- Closes the battery opening in a robot's tail and carries what meets the dock. Datum: floor, centre line; y sideways, z up, mm.
- Opening: y ±109, z 85 to 203, in a 3 thick wall curved to a rounded square, 530 × 540 overall.
- Four M4 screws into jambs behind it: y ±101, z 115 and 185.
- Two charging pads, 60 × 12 × 3, level, at z 113 and 153; M3 inserts, 4 across, at y ±21; a lead behind each. Their outer faces lie 267.5 behind the robot's middle.
- The dock's switch plunger presses at y 58, z 133, on a face 264.5 behind the middle: 3 short of the pads' faces, so that the pads meet their contacts before it switches.
- Two infrared receivers at y ±14, z 187: 11.8 across, with a 16 collar behind.
- Two sonars at y ±57, z 172: flat cases, two 9.8 eyes each, 19 apart upright.
- Light docking pushes, disinfectant. 200 needed yearly.

The face is curved, but pads, plunger and sonars all want flats. A formed sheet can't give local thickness, and a mould is too dear for 200 a year, so the door is sintered in PA12 and painted. The wall is 3 mm. Behind the pads it thickens to a 74 × 96 mm boss, 6 mm deep, whose outer face is cut flat 264.5 mm behind the middle; the 3 mm pads then stand at 267.5 mm. The boss gives the M3 inserts their depth, and 8 mm holes let the leads through. A second flat, 30 × 16 mm, meets the plunger. The receivers sit in 12.3 mm holes, stepped to 17 mm from behind. The sonars get flat seats, and their eye holes are 10.3 mm to allow for the scatter of sintering and for paint. That takes 0.5 mm, and the receivers' holes leave as much; at 12 mm they would leave only 0.2 mm round 11.8 mm, and the receivers might not go in. The door leaves about 1 mm at its top and sides and comes off with four screws.

The part in build123d (millimetres):

```python
"""Battery door. It closes the battery's opening in the tail, and carries the charging pads, the beacon receivers and the rear sonars."""

import math
from functools import cache
from build123d import *

BODY = [(230, -265, 265, 270), (253, -265, 265, 270), (262, -261, 261, 266), (280, -242, 246, 245), (305, -228, 237, 230), (355, -214, 226, 214),
        (455, -202, 214, 201), (545, -195, 208, 195), (700, -187, 205, 188), (800, -183, 203, 185), (880, -176, 198, 180), (1000, -158, 182, 164)]
FULLNESS = 2.85  # 2 is an ellipse, more is squarer
DRAFT = 3  # the tail slopes this much to each side of the centre line
WALL = 3
SEAM = 0.5
SEAT = 0.1  # room for glue between a sonar's case and its seat
BAND_Z = (23, 85)
SONAR_Z = 172
SONAR_PITCH = 19
SONAR, SONAR_DEPTH = (16, SONAR_PITCH + 16, 12), WALL + 0.35  # its case, and how far that lies under the skin
REAR_SONAR_TURNS, REAR_SONAR_EYE = (168, 192), 10.3  # the printed door's holes leave room for its scatter and paint
BATTERY_DOOR_TURN = 22.5
BATTERY_DOOR_Z = 203
JAMB_Z = (100, 200)
JAMB_SCREW = (20.9, 35)
REAR_LEAD_Y = 8
LEAD_HOLE = 8
HATCH_GAP = 1
SEAT_SWITCH_Y = 58
PAD, PAD_X, PAD_Z, PAD_SCREW, BEACON_Y, BEACON_Z = (60, 12, 3), -267.5, (113, 153), 21, 14, 187
CONTACT_Z, CONTACT_BOSS = sum(PAD_Z) / 2, (74, 96, 6)
CLEAR = {3: 3.4, 4: 4.5, 5: 5.5, 6: 6.6}  # clearance holes
ON, UNDER = (Align.CENTER, Align.CENTER, Align.MIN), (Align.CENTER, Align.CENTER, Align.MAX)
CUT = Mode.SUBTRACT


def sin(degrees):
    return math.sin(math.radians(degrees))


def cos(degrees):
    return math.cos(math.radians(degrees))


def tan(degrees):
    return math.tan(math.radians(degrees))


def aim(at, way):
    """A place whose z axis points along way."""
    return Plane(at, z_dir=way).location


def bore(places, d, depth, above=0):
    """Holes in the part that is being built, down the z axis of each place."""
    with Locations(*places), Locations((0, 0, above)):
        Cylinder(d / 2, depth + above, align=UNDER, mode=CUT)


def row_at(rows, z):
    """A row at any height, on curves through the given rows that never overshoot them."""
    def rate(i, j):
        a, b = [(rows[m + 1][j] - rows[m][j]) / (rows[m + 1][0] - rows[m][0]) for m in (max(i - 1, 0), min(i, len(rows) - 2))]
        return 2 * a * b / (a + b) if a * b > 0 else 0

    k = max(0, min(len(rows) - 2, sum(row[0] <= z for row in rows) - 1))
    step = rows[k + 1][0] - rows[k][0]
    t = max(0, (z - rows[k][0]) / step)
    return [(1 + 2 * t) * (1 - t) ** 2 * rows[k][j] + t * t * (3 - 2 * t) * rows[k + 1][j] + step * t * (1 - t) * ((1 - t) * rate(k, j) - t * rate(k + 1, j)) for j in range(1, len(rows[0]))]


def squircle(turn):
    reach = (abs(cos(turn)) ** FULLNESS + abs(sin(turn)) ** FULLNESS) ** (-1 / FULLNESS)
    return reach * cos(turn), reach * sin(turn)


def skin(z, turn, half=False):
    """The point of the skin at a height and an angle from the nose. With half, the slope of one side runs on past the centre line."""
    (rear, front, width), (u, v) = row_at(BODY, z), squircle(turn)
    lean = tan(DRAFT) * width * (v if half else abs(v))
    return Vector((rear + front) / 2 + ((front - rear) / 2 - lean) * u, width * v, z)


def outward(z, turn, half=False):
    return (skin(z, turn + 0.1, half) - skin(z, turn - 0.1, half)).cross(skin(z + 1, turn, half) - skin(z - 1, turn, half)).normalized()


@cache
def beneath(z, turn, depth, half=False):
    """The point at height z that lies depth under the skin."""
    level = z
    for _ in range(3):
        point = skin(level, turn, half) - outward(level, turn, half) * depth
        level += z - point.Z
    return Vector(point.X, point.Y, z)


def on_skin(z, turn, depth=0):
    """A place on or under the skin: z outward, x level."""
    normal = outward(z, turn)
    return Plane(skin(z, turn) - normal * depth, Vector(0, 0, 1).cross(normal), normal).location


def contour(z, depth, first, last, half=False):
    count = max(6, 2 * round((last - first) / 22))
    return Edge.make_spline([beneath(z, first + (last - first) * k / count, depth, half) for k in range(count + 1)], parameters=list(range(count + 1)))


def upright(outer, inner, low, high, first=-4, last=184, half=True):
    """A band of the base's upright wall."""
    a, b = contour(low, outer, first, last, half), inner is not None and contour(low, inner, first, last, half)
    rim = [a, Edge.make_line(a @ 1, b @ 1), b, Edge.make_line(b @ 0, a @ 0)] if b else [a, Edge.make_line(a @ 1, a @ 0)]
    return Solid.extrude(Face(Wire(rim)), (0, 0, high - low))


def sonar_eyes(turns):
    return [on_skin(SONAR_Z + k * SONAR_PITCH / 2, turn) for turn in turns for k in (-1, 1)]


def pad_screws():
    return [aim((PAD_X, y, z), (-1, 0, 0)) for z in PAD_Z for y in (-PAD_SCREW, PAD_SCREW)]


def beacon_places():
    return [aim((PAD_X + PAD[2], y, BEACON_Z), (-1, 0, 0)) for y in (-BEACON_Y, BEACON_Y)]


def jamb_screws(depth=0):
    return [on_skin(sum(JAMB_Z) / 2 + k * JAMB_SCREW[1], 180 - side * JAMB_SCREW[0], depth) for side in (1, -1) for k in (1, -1)]


face, half, (wide, high, deep) = PAD_X + PAD[2], BATTERY_DOOR_TURN - 0.2, CONTACT_BOSS
with BuildPart() as part:
    add(upright(0, WALL, BAND_Z[1] + SEAM, BATTERY_DOOR_Z - HATCH_GAP, 180 - half, 180 + half, False))
    with BuildSketch(Plane.YZ.offset(face)):
        with Locations((0, sum(JAMB_Z) / 2)):
            RectangleRounded(wide, high, 10)
        with Locations((SEAT_SWITCH_Y, CONTACT_Z)):  # this presses the dock's seat switch
            SlotOverall(30, 16)
    extrude(amount=deep)
    split(bisect_by=Plane.YZ.offset(face))
    bore(pad_screws(), 4, 16)
    bore([aim((face, REAR_LEAD_Y, z), (-1, 0, 0)) for z in PAD_Z], LEAD_HOLE, deep)
    bore(beacon_places(), 12.3, deep)  # the receivers' 11.8 noses need the same room for scatter and paint as the sonars' eyes
    bore([place * Pos(0, 0, -2.5) for place in beacon_places()], 17, deep)
    with Locations(*[on_skin(SONAR_Z, turn, SONAR_DEPTH - SEAT) for turn in REAR_SONAR_TURNS]):  # flat seats on which the sonars' cases are bonded
        Box(*SONAR[:2], WALL / 2, align=ON)
    bore(sonar_eyes(REAR_SONAR_TURNS), REAR_SONAR_EYE, 2 * WALL, 2)
    bore(jamb_screws(), CLEAR[4], 2 * WALL, 2)

result = part.part
```
